Under a boat's keel, a frame clamps an aluminium cooling block that passes through the 3 mm ABS skin. The block's boss is 108 × 94 mm and ends flush with the skin's outer face, in an opening of 111 × 97 mm; inside the hull the block widens to 144 × 130 mm on a soft sealant bed. Its wider part has twelve blind M3 threads. From the centre they lie at 62 mm along and 17 across, 58 and 51, and 20 and 55, in all four quadrants, and the skin has 4.5 mm holes there. The frame must pull tight on the boss without pinning the skin, which moves some 0.2 mm over 40 K. Water flows past, fresh or salt, and the boss must stay wetted.

The frame must seat on metal, or the screws would squeeze the sealant out and grip the plastic. Its opening is therefore 102 × 88 mm, 3 mm smaller than the boss on every side. But the screws stand 8 mm outside the boss, over skin and soft sealant, so with the lap alone to bear on they would tip the thin band about it and pinch the skin, which could not slide freely. Each screw therefore runs in an aluminium sleeve from frame to block, 5 mm outside, 3.2 mm inside and 4.5 mm long, for 3 mm of skin and 1.5 mm of sealant. I ask the hull's designer to open the skin's twelve holes from 4.5 to 6 mm, which leaves it 0.5 mm of play all round for the 0.2 mm that it moves.

The outside matches the block's 144 × 130 mm, with 24 mm corners, and gives a band 21 mm wide. Every screw then sits about 10 mm from both edges.

A closed band would also make a pocket 3 mm deep under the boss. If the boat were launched level, it would hold air there and keep the water off the metal. The band is therefore cut through at its fore and aft ends, on the centreline, with gaps 10 mm wide, so that the flow sweeps the air out; each half keeps six screws. The halves are alike, so the model below is one of them, and the other is the same piece turned half round.

I cut it from 3.04 mm aluminium 5052, close to the block's own metal, so the two hardly corrode each other. That thickness takes the 1.7 mm countersinks with metal left beneath, so the heads lie flush in the flow. The outline is laser-cut; the 3.4 mm holes are drilled and countersunk in a jig.

CAD program (FreeCAD, mm):

```python
"""Half the clamp frame of the cooling block (the spreader); two are fitted, one of them turned half round. It laps the block's boss, and its screws pass through sleeves in the skin into the block's wider part. z = 0 lies against boss and skin; z points down into the water."""

import FreeCAD as App
import Part
from FreeCAD import Vector

SPREADER = (144, 130, 13)
SPREADER_LAND = 18
SPREADER_R = 24
RING_T, RING_LAP, RING_HOLE, RING_HEAD = 3.04, 3, 3.4, 6.8  # the clamp ring under the keel, how far it laps the boss, and its countersunk holes
RING_GAP = 10  # between the two halves, fore and aft; it lets the air out from under the boss
RING_SCREWS = [(a * x, b * y) for a in (-1, 1) for b in (-1, 1) for x, y in ((62, 17), (58, 51), (20, 55))]


def spreader_outline(inset=0):
    x, y, r = SPREADER[0] / 2 - inset, SPREADER[1] / 2 - inset, SPREADER_R - inset
    up = Vector(0, 0, 1)
    return Part.Face(Part.Wire([
        Part.makeLine(Vector(x, r - y, 0), Vector(x, y - r, 0)),
        Part.makeCircle(r, Vector(x - r, y - r, 0), up, 0, 90),
        Part.makeLine(Vector(x - r, y, 0), Vector(r - x, y, 0)),
        Part.makeCircle(r, Vector(r - x, y - r, 0), up, 90, 180),
        Part.makeLine(Vector(-x, y - r, 0), Vector(-x, r - y, 0)),
        Part.makeCircle(r, Vector(r - x, r - y, 0), up, 180, 270),
        Part.makeLine(Vector(r - x, -y, 0), Vector(x - r, -y, 0)),
        Part.makeCircle(r, Vector(x - r, r - y, 0), up, 270, 360),
    ]))


frame = spreader_outline().extrude(Vector(0, 0, RING_T))
frame = frame.cut(spreader_outline(SPREADER_LAND + RING_LAP).extrude(Vector(0, 0, RING_T)))
for x, y in RING_SCREWS:
    frame = frame.cut(Part.makeCylinder(RING_HOLE / 2, RING_T + 2, Vector(x, y, -1)))
    # 90 degree countersink: as deep as its radius
    frame = frame.cut(Part.makeCone(0, RING_HEAD / 2, RING_HEAD / 2, Vector(x, y, RING_T - RING_HEAD / 2)))
half = Part.makeBox(SPREADER[0] + 2, SPREADER[1], RING_T + 2, Vector(-SPREADER[0] / 2 - 1, -RING_GAP / 2 - SPREADER[1], -1))
frame = frame.common(half)  # keeps the half on the side of -y

result = frame
Part.show(result)
```
